- Drive-side half of an 80 mm mecanum wheel; 20,000 a year.
- Datum: wheel axis and middle plane; z toward the car.
- Holds nine steel pins, 2 x 42 mm, 40 degrees apart, with their middles on the middle plane at radius 32.75. They rise at 45 degrees, leaning clockwise as seen from the car. They must stand unaided while rollers, 36.4 mm long and 14.5 mm thick, are slid on.
- Outer half: meets this one at z 0. Its 2 mm floor has a 10.5 mm hexagonal opening, and three radial slots 7.3 mm wide and 0.9 mm deep at radius 15.5, 120 degrees apart, each in line with a pin's middle and with a 2.4 mm hole.
- Three 2 x 10 mm tapping screws go from this side into a part beyond that floor.
- Drive: a hexagon 6.7 mm across flats, slightly tapered, ending at z 1, with a 2 mm screw through its middle.
- 0.08 N m with reversing; 2.7 N on a roller.

This half sets the rollers' angle and takes the drive, so its fits are tight where the outer half's can be loose. It is moulded in ABS and drawn straight, with no slides.

The pin slots are 1.92 mm wide and pinch the 2 mm pins by 0.08 mm. The pins then stand at 45 degrees by themselves while rollers are fitted. Round lobes carry the pin ends and stay inside the 40 mm rolling radius.

The hexagon socket is 12 mm deep. Six small ribs, two on every second flat, squeeze the drive hexagon by 0.04 mm, so the wheel doesn't knock in reversing. The flats themselves stay 0.1 mm clear, and three ribs take the torque in each direction. Stall puts about 80 / (3 x 1.3) = 21 N on each of them, which is little for that depth.

The boss round the socket goes on 2 mm past the middle plane as a 10 mm hexagon, which guides the outer half on. Three screw wells end 0.9 mm past that plane and stand in its slots, which fixes the angle between the halves. The screws keep 6 mm of grip beyond the outer floor.

The model, in CadQuery:

```python
"""Left-hand inner plate."""

import math
import cadquery as cq

SIDES = (1, -1)
TAP_CLEAR = 2.4
TAP_WELL = 4.4
WHEEL_R = 40
WHEEL_HALF = 18  # from the wheel's middle to the drum's face; the lobes stand 0.5 higher
ROLLERS = 9
ROLLER_ANGLE = 45
ROLLER_R = 7.25
ROLLER_CIRCLE = WHEEL_R - ROLLER_R
CORE_HALF = 18.2  # half a roller's length
PIN_D, PIN_L = 2, 42  # the pin's length strays by 0.1
PIN_GRIP = 1.92  # the inner plate's slots pinch the pins, which then stand by themselves
FUNNEL_Z, FUNNEL_ANGLE = 12.9, 18  # lead-in of the pins' slots
ROLLER_PLAY = 0.3  # at each end
PLATE_WALL, CORNER_R, ROOT_R = 2, 1, 0.7
FLANGE_Z = 16.3  # underside of the flat in each pleat
PLEAT_FOOT_Z = 6.5
PLEAT_SLOPE = 24  # of the facet that passes over a roller
PLEAT_START_Y = 5.5
WEB_BLEND, WEB_ROUND = 12, 1.3  # radii of a web's crest and of its edge
NOTCH_X, NOTCH_Y, NOTCH_R = 33, 7, 42  # the shallow notch between two lobes: its deepest point, and its radius
LOBE_ANGLE, LOBE_CIRCLE, LOBE_R, LOBE_TOP = 23.5, 33.8, 5.4, 18.5  # the round head behind a roller's end
NECK_R, NECK_TOP, LOBE_DRAFT = 3.4, 17.7, 3  # where a lobe runs into the rim
LOBE_CORE, LOBE_CORE_TOP = (3.4, 2.2, 0.9, 31.3, 1.6), 15.6  # length, width, radius and place of the pocket that cores a lobe out
HOLLOW_R, HOLLOW_Z = 32.5, 12.5  # the face falls to this between the lobes
DRUM_R = 23.3
MOUTH_R = 21.5  # radius of the dish in the face toward the car
MOUTH_ROUND, DISH_DEPTH = 1.2, 5
WHEEL_SCREWS, WHEEL_SCREW_R = 3, 15.5
WELL_R = 3.6
REGISTER_H = 0.9
SPIGOT_AF = 10  # hexagon that guides the two plates together
HEX_AF, HEX_PLAY = 6.7, 0.2
HEX_FLOOR = 1  # socket's floor, from the wheel's middle
CENTRE_HUB_R = 4.5
CRUSH, CRUSH_R, CRUSH_OFF = 0.04, 0.4, 1.3  # ribs that take the play out of the socket: their squeeze, radius, and place on a flat
AXLE_SCREW_CLEAR = 2.4
DRAFT = 1


def tan(degrees):
    return math.tan(math.radians(degrees))


def turned(x, y, degrees):
    c, s = math.cos(math.radians(degrees)), math.sin(math.radians(degrees))
    return x * c - y * s, x * s + y * c


def all_round(body, count=ROLLERS):
    """Copies of a body, spread evenly about the wheel's axis."""
    return cq.Workplane().newObject(
        [body.rotate((0, 0, 0), (0, 0, 1), 360 * k / count).val() for k in range(count)]
    )


def rounded_polygon(*corners):
    """The face inside corners (x, y), of which those with a third number are rounded by that radius."""
    points = [cq.Vector(x, y, 0) for x, y, *_ in corners]
    sketch = cq.Sketch().face(cq.Wire.makePolygon(points, close=True))
    for x, y, *radius in corners:
        if radius:
            nearest = cq.selectors.NearestToPointSelector((x, y, 0))
            sketch = sketch.reset().vertices(nearest).fillet(*radius)
    return sketch.reset()


def turned_body(*profile):
    """A body turned about z from corners (r, z) or (r, z, corner radius)."""
    return cq.Workplane("XZ").placeSketch(rounded_polygon(*profile)).revolve(360, (0, 0, 0), (0, 1, 0))


def peg(radius, z0, z1, draft=DRAFT):
    """A round boss or hole of that radius at z0, which narrows toward z1 by the draft (widens, if that is negative)."""
    return turned_body((0, z0), (radius, z0), (radius - abs(z1 - z0) * tan(draft), z1), (0, z1))


def hexagon(across, z0, z1, draft):
    """A hexagon bar of that width across flats at z0, which narrows toward z1 by the draft."""
    flat_to_corner = 1 / math.cos(math.radians(30))
    return (
        cq.Workplane("XY", origin=(0, 0, z0))
        .polygon(6, across * flat_to_corner)
        .workplane(offset=z1 - z0)
        .polygon(6, (across - 2 * abs(z1 - z0) * tan(draft)) * flat_to_corner)
        .loft(ruled=True)
    )


def drafted(section, z0, z1, draft=DRAFT):
    """A prism from z0 to z1 that narrows by the draft; section(grow) gives its outline."""
    end = section(-abs(z1 - z0) * tan(draft)).moved(cq.Location((0, 0, z1 - z0)))
    return cq.Workplane("XY", origin=(0, 0, z0)).placeSketch(section(0), end).loft(ruled=True)


def slab(w, h, radius, x, y):
    """The section of a rectangle about x, y, for drafted()."""
    return lambda grow: (
        cq.Sketch()
        .push([(x, y)])
        .rect(w + 2 * grow, h + 2 * grow)
        .reset()
        .vertices()
        .fillet(radius + grow)
        .reset()
    )


def pleats(hand, reach):
    """The room over each roller: a slope, a flat, and a facet square to the roller, on which its end bears."""
    face = (CORE_HALF + ROLLER_PLAY) / math.sin(math.radians(ROLLER_ANGLE))
    foot = PLEAT_FOOT_Z - 1
    ridge = [
        (PLEAT_START_Y - (FLANGE_Z - foot) / tan(PLEAT_SLOPE), foot),
        (PLEAT_START_Y, FLANGE_Z, WEB_BLEND / 2),
        (face - FLANGE_Z, FLANGE_Z, CORNER_R),
        (face - foot, foot),
    ]
    section = rounded_polygon(*[(hand * y, *rest) for y, *rest in ridge][::-hand])
    one = cq.Workplane("YZ", origin=(10, 0, 0)).placeSketch(section).extrude(reach - 10)
    return all_round(one).combine()


def web(hand):
    """The sheet that rises from one lobe over a roller to the next lobe, with a rounded edge; the pleats hollow it."""
    start, end = -2 * LOBE_R, LOBE_CIRCLE * math.sin(math.radians(LOBE_ANGLE))
    crest = PLEAT_START_Y - (WHEEL_HALF - FLANGE_Z) * tan(PLEAT_SLOPE / 2)
    wave = [
        (start, 0),
        (end, 0),
        (end, WHEEL_HALF),
        (crest, WHEEL_HALF, WEB_BLEND),
        (start, WHEEL_HALF - (crest - start) * tan(PLEAT_SLOPE)),
    ]
    section = rounded_polygon(*[(hand * y, *rest) for y, *rest in wave][::hand])
    notch = peg(NOTCH_R, WHEEL_HALF + 1, -1, LOBE_DRAFT).translate((NOTCH_X + NOTCH_R, hand * NOTCH_Y, 0))
    sheet = cq.Workplane("YZ").placeSketch(section).extrude(NOTCH_X + NOTCH_R).cut(notch)
    rim = sheet.faces("%CONE").edges()
    sheet = rim.filter(
        lambda e: e.Center().z > PLEAT_FOOT_Z and start + 1 < hand * e.Center().y < end - 1
    ).fillet(WEB_ROUND)
    # it ends in the middle of each lobe
    ends = [turned(2 * WHEEL_R, 0, hand * angle) for angle in (LOBE_ANGLE, LOBE_ANGLE - 360 / ROLLERS)]
    sector = cq.Workplane("XY", origin=(0, 0, -1)).polyline([(0, 0), *ends]).close().extrude(WHEEL_HALF + 2)
    return sheet.intersect(sector)


def lobe_section(x, radius, top):
    """Half the section of a lobe: a round back on a flank with draft."""
    middle, flank = [
        (u, v + top - radius)
        for u, v in (turned(radius, 0, (90 + LOBE_DRAFT) / 2), turned(radius, 0, LOBE_DRAFT))
    ]
    return (
        cq.Workplane("YZ", origin=(x, 0, 0))
        .moveTo(0, top)
        .threePointArc(middle, flank)
        .lineTo(flank[0] + flank[1] * tan(LOBE_DRAFT), 0)
        .lineTo(0, 0)
        .close()
    )


def lobe():
    """A plump petal along x: it swells from the rim to a round head, which holds a pin's end."""
    neck = lobe_section(MOUTH_R, NECK_R, NECK_TOP)
    head = lobe_section(LOBE_CIRCLE, LOBE_R, LOBE_TOP)
    half = cq.Workplane(obj=cq.Solid.makeLoft([neck.val(), head.val()], True))
    return half.mirror("XZ", union=True).union(head.revolve(180, (0, 0, 0), (0, -1, 0)))


def pin_pocket(hand):
    """The seat of a pin's end, open toward the other plate through a funnel. It grips, and sets the pin's angle and depth."""
    r, tip = PIN_D / 2, PIN_L / 2
    seat = [turned(s, t, ROLLER_ANGLE) for s, t in ((CORE_HALF - 2, r), (tip, r), (tip, -r))]
    near, far, mouth = seat[0][0], seat[2][0], PLEAT_FOOT_Z + 2
    funnel = slab(PIN_GRIP - 0.1, far - near - 1.1, 0.3, ROLLER_CIRCLE, hand * (far + near + 1) / 2)
    return (
        cq.Workplane("YZ", origin=(ROLLER_CIRCLE, 0, 0))
        .polyline([(hand * y, z) for y, z in [*seat, (far, mouth), (near, mouth)]])
        .close()
        .extrude(PIN_GRIP / 2, both=True)
        .union(drafted(funnel, FUNNEL_Z, mouth, -FUNNEL_ANGLE))
    )


def roller_room(hand, reach=45):
    """All that a plate leaves free for rollers and pins, and the hollows of its lobes."""
    *core, aside = LOBE_CORE
    hollow = drafted(slab(*core, hand * aside), PLEAT_FOOT_Z + 2, LOBE_CORE_TOP)
    return (
        pleats(hand, reach)
        .union(all_round(pin_pocket(hand)))
        .union(all_round(hollow.rotate((0, 0, 0), (0, 0, 1), hand * LOBE_ANGLE)))
    )


def lobed_ring(hand):
    """The wavy flange with its nine lobes, which both plates of a wheel have."""
    room_for_drum = (
        cq.Workplane("XY", origin=(0, 0, PLEAT_FOOT_Z))
        .circle(2 * WHEEL_R)
        .circle(DRUM_R - 0.5)
        .extrude(WHEEL_HALF)
    )
    return (
        turned_body((0, 0), (HOLLOW_R, 0), (HOLLOW_R, HOLLOW_Z), (DRUM_R + 0.5, WHEEL_HALF), (0, WHEEL_HALF))
        .union(all_round(web(hand)))
        .union(all_round(lobe().rotate((0, 0, 0), (0, 0, 1), hand * LOBE_ANGLE)))
        .cut(roller_room(hand))
        .intersect(room_for_drum)
    )


def drum_outside():
    """The drum's outer line, from the wheel's middle up to the plate's face."""
    return [(DRUM_R, 0), (DRUM_R + FLANGE_Z * tan(DRAFT), FLANGE_Z + 0.4), (DRUM_R, WHEEL_HALF)]


def flange_root(plate):
    """The wavy edge along which the flange meets the drum."""
    beside = cq.Vertex.makeVertex(DRUM_R + 1, 0, PLEAT_FOOT_Z / 2)
    drum = min(plate.faces().vals(), key=lambda face: face.distance(beside))
    return [edge for edge in drum.Edges() if edge.BoundingBox().zmin > PLEAT_FOOT_Z]


def ribbed_socket(grow):
    """Section of the wheel's hexagon socket, with two crush ribs on every second flat."""
    flat = (HEX_AF + HEX_PLAY) / 2 + grow
    ribs = [
        turned(side * CRUSH_OFF, flat - HEX_PLAY / 2 - CRUSH + CRUSH_R, angle)
        for angle in (0, 120, 240)
        for side in SIDES
    ]
    corners = [turned(flat / math.cos(math.radians(30)), 0, angle) for angle in range(0, 360, 60)]
    return (
        rounded_polygon(*[(x, y, CORNER_R / 2 + grow) for x, y in corners])
        .push(ribs)
        .circle(CRUSH_R, mode="s")
        .reset()
        .clean()
    )


hand = -1

dish = WHEEL_HALF - DISH_DEPTH
plate = turned_body(
    (0, dish - PLATE_WALL),
    (MOUTH_R - 0.3, dish - PLATE_WALL, CORNER_R),
    (MOUTH_R - 0.1, 0),
    *drum_outside(),
    (MOUTH_R, WHEEL_HALF, MOUTH_ROUND),
    (MOUTH_R - 0.4, dish, CORNER_R),
    (0, dish),
).union(lobed_ring(hand))
plate = plate.newObject(flange_root(plate)).fillet(ROOT_R)

plate = (
    plate.union(hexagon(SPIGOT_AF, -PLATE_WALL, dish - 1, -DRAFT))
    .cut(drafted(ribbed_socket, HEX_FLOOR, dish, -0.6))
    .cut(hexagon(HEX_AF - 0.1, dish - 0.9, dish, -40))  # lead-in
    .cut(cq.Workplane("XY").circle(AXLE_SCREW_CLEAR / 2).extrude(PLATE_WALL + HEX_FLOOR, both=True))
    .cut(peg(CENTRE_HUB_R - 0.4, -PLATE_WALL, 0.6 - PLATE_WALL, 10))  # room for a gate mark on the part beyond the outer half's floor
)

boss = turned_body(
    (0, -REGISTER_H),
    (WELL_R - 0.3, -REGISTER_H),
    (WELL_R, 0.3 - REGISTER_H),
    (WELL_R, 0),
    (WELL_R + dish * tan(DRAFT), dish - 1),
    (0, dish - 1),
).translate((WHEEL_SCREW_R, 0, 0))
well = peg(TAP_WELL / 2, PLATE_WALL, dish, -DRAFT).translate((WHEEL_SCREW_R, 0, 0))
screw_hole = cq.Workplane("XY").center(WHEEL_SCREW_R, 0).circle(TAP_CLEAR / 2).extrude(PLATE_WALL, both=True)
plate = (
    plate.union(all_round(boss, WHEEL_SCREWS))
    .cut(all_round(well, WHEEL_SCREWS).combine())
    .cut(all_round(screw_hole, WHEEL_SCREWS).combine())
)

under_dish = plate.faces("|Z").filter(lambda f: abs(f.Center().z - (dish - PLATE_WALL)) < 0.01).val()
plate = plate.newObject([edge for root in under_dish.innerWires() for edge in root.Edges()]).fillet(ROOT_R)

result = plate
```
